Staff who fit living muscle to a small walking robot must practise first, without tissue. Please design the practice band, 40 a year, in the form that the grown muscle takes.

It sits on two anchors whose front faces lie in one plane, each 4 mm wide and 2.2 mm high, with centres 13.4 mm apart. Datum: midway between those faces. Each anchor has 15 posts, 0.3 mm thick and 1.4 mm long, in five columns at 0.75 mm and three rows at 0.6 mm.

Living tissue draws itself in to about 0.7 mm² at the middle, just clear of the plane of the faces. Towards the ends it spreads to the anchors' width and lies flat on them, with the posts' tips showing. Tongs hold the anchors by their sides, so the band must leave those sides bare. It is used wet and must be soft to a clumsy touch, but it need not pull or let the leg swing.

What matters here is shape and softness, so the band is moulded in silicone straight over the two anchors, which locks it round the posts as tissue would.

Its form is a loft through sections, the same towards both ends. The middle is an ellipse 1.3 by 0.7 mm, or 0.71 mm², lying 0.2 to 0.9 mm ahead of the faces. From there it flares to 3.9 mm wide, and the sections grow squarer, which keeps the band deep over the outer posts. That leaves 0.05 mm bare at each side for the tongs.

At 15.4 mm overall, the ends stop 0.1 mm inside the anchors' outer edges. The back is cut flat in the plane of the faces, so that it seats on them. Over the posts the band is at most 1.2 mm deep, and the tips of the 1.4 mm posts stand out as they do on grown muscle.

CAD program (CadQuery, mm):

```python
"""Muscle. Cast over the posts of two anchors. Origin: midway between the anchors' faces."""

import math
import cadquery as cq

WALL = 0.8  # of the feet
LIP = 0.6  # of each anchor's seat, on the side toward which the muscle pulls
ANCHOR_H = 2.2
POST_D = 0.3
POST_L = 1.4
POST_ROWS = 3
ROW_PITCH = 0.6
POST_COLUMNS = 5
COLUMN_PITCH = 0.75
PACKER_GAP = 1.8
LOWER_Z = WALL + PACKER_GAP + ANCHOR_H / 2
FOOT_TOP = LOWER_Z + ANCHOR_H / 2 + LIP
STRIP_FREE = 10
BODY_Z = FOOT_TOP + STRIP_FREE
UPPER_Z = BODY_Z + LIP + ANCHOR_H / 2
ANCHOR_PITCH = UPPER_Z - LOWER_Z
WAIST_AHEAD = 0.55
MUSCLE_ROWS = [
    (0, 1.3, 0.7, WAIST_AHEAD, 2),
    (1.2, 1.3, 0.7, WAIST_AHEAD, 2),
    (2.4, 1.4, 0.75, WAIST_AHEAD, 2),
    (3.4, 1.55, 0.8, WAIST_AHEAD, 2),
    (4.3, 1.9, 1, 0.45, 2),
    (5, 2.5, 1.35, 0.3, 2.2),
    (5.6, 3.3, 1.95, 0.1, 3),
    (6.2, 3.85, 2.35, 0, 4.5),
    (6.8, 3.9, 2.4, 0, 4.5),
    (7.3, 3.9, 2.15, 0, 4.5),
    (7.7, 3.8, 1.2, 0, 4.5),
]


def post_grid(z):
    return cq.Workplane("XZ", origin=(0, 0, z)).rarray(COLUMN_PITCH, ROW_PITCH, POST_COLUMNS, POST_ROWS)


def oval(width, thickness, fullness, count=24):
    """Points round a section: fullness 2 is an ellipse, more is squarer."""
    rays = [(math.sin(2 * math.pi * k / count), math.cos(2 * math.pi * k / count)) for k in range(count)]
    reach = [(abs(u) ** fullness + abs(v) ** fullness) ** (-1 / fullness) for u, v in rays]
    return [(width / 2 * u * r, thickness / 2 * v * r) for (u, v), r in zip(rays, reach)]


def muscle_sections():
    return [(-along, *rest) for along, *rest in MUSCLE_ROWS[:0:-1]] + MUSCLE_ROWS


def muscle_band():
    """The tissue's outer form: waisted in the middle, flat where it lies on the anchors."""
    sections = [
        cq.Workplane("XY", origin=(0, -ahead, along))
        .spline(oval(width, thickness, fullness), periodic=True, makeWire=True)
        .val()
        for along, width, thickness, ahead, fullness in muscle_sections()
    ]
    front = cq.Workplane("XZ").rect(10, 20).extrude(5)
    return cq.Workplane(obj=cq.Solid.makeLoft(sections)).intersect(front)


muscle = muscle_band()
for z in (-ANCHOR_PITCH / 2, ANCHOR_PITCH / 2):
    muscle = muscle.cut(post_grid(z).circle(POST_D / 2).extrude(POST_L))

result = muscle
```
